- Floor under a drone's 5 kg battery, which is 112 wide and 178 long and is strapped down by two 20 mm straps.
- Datum: the rear face of the nose former, on the centre line. The front bulkhead's face is 223 behind it.
- Former and bulkhead are 4 mm plates. Each can take two tabs 16 wide, centred 16 to either side.
- Two upright ribs, 4 thick, run lengthwise underneath at 36 to either side and are bonded on. From each, a stop 16 long rises through the tray, starting 179 from the datum.
- The pack stands against the former.
- Load: 196 N at 4 g, spread over the pack's length.
- Dry interior, −10 to +50 °C.
- Quantity: 60 a year.

With ribs under it the tray only has to span 72 mm crosswise. At 4 g the pack presses with 0.01 MPa, which gives about 3.4 MPa in a 4 mm plate if the wood beside the window carries it all. Birch plywood of that thickness is ample, light and easy to bond, so I cut it by laser and seal it.

The tray is 112 mm wide, the same as the pack, so the straps run straight down past its edges. It fills the 223 mm between former and bulkhead, and two 16 mm tabs at each end fix its height and place.

Two slots, 16.2 by 4.2 mm, let the ribs' stops through with 0.1 mm a side. A window of 48 by 51 mm in the middle saves weight between the ribs. The front corners taper in by 10 mm.

CAD program (FreeCAD, mm):

```python
"""Battery tray. y runs aft, and the nose former's rear face, the datum, lies at y = -345; z = 0 is the middle of the plate's thickness."""

import FreeCAD as App
import Part
from FreeCAD import Vector

PLY = 4
SLOT_PLAY = 0.2
NOSE_FORMER = -347
FRONT_BULKHEAD = -120
TRAY_TABS = (-16, 16)
TAB = 16
BATTERY = (112, 178, 104)
BATTERY_Y = -256
TRAY_RIB_X = 36
BATTERY_STOP = (1, 16, 14)  # a horn on each rib: its play behind the pack, its length and its height over the tray


def polygon(points):
    corners = [Vector(x, y, -PLY / 2) for x, y in points]
    face = Part.Face(Part.makePolygon(corners + corners[:1]))
    return face.extrude(Vector(0, 0, PLY))


def oblong(x0, x1, y0, y1, radius=0):
    box = Part.makeBox(x1 - x0, y1 - y0, PLY, Vector(x0, y0, -PLY / 2))
    if radius:
        upright = [e for e in box.Edges if e.BoundBox.ZLength > PLY / 2]
        box = box.makeFillet(radius, upright)
    return box


def rectangle(x, y, width, height):
    return oblong(x - width / 2, x + width / 2, y - height / 2, y + height / 2)


def slots(places, width, height):
    return [rectangle(x, y, width + SLOT_PLAY, height + SLOT_PLAY) for x, y in places]


STOP_FACE = BATTERY_Y + BATTERY[1] / 2 + BATTERY_STOP[0]


def make_battery_tray():
    half, front, rear = BATTERY[0] / 2, NOSE_FORMER + PLY / 2, FRONT_BULKHEAD - PLY / 2
    tray = polygon([(half - 10, front), (half, front + 25), (half, rear), (-half, rear), (-half, front + 25), (10 - half, front)])
    tabs = [rectangle(x, y, TAB, PLY) for x in TRAY_TABS for y in (NOSE_FORMER, FRONT_BULKHEAD)]
    tray = tray.multiFuse(tabs).removeSplitter()
    tray = tray.cut(oblong(-24, 24, -278, -227, 12))
    for slot in slots([(x, STOP_FACE + BATTERY_STOP[1] / 2) for x in (-TRAY_RIB_X, TRAY_RIB_X)], PLY, BATTERY_STOP[1]):
        tray = tray.cut(slot)
    return tray


result = make_battery_tray()
Part.show(result)
```
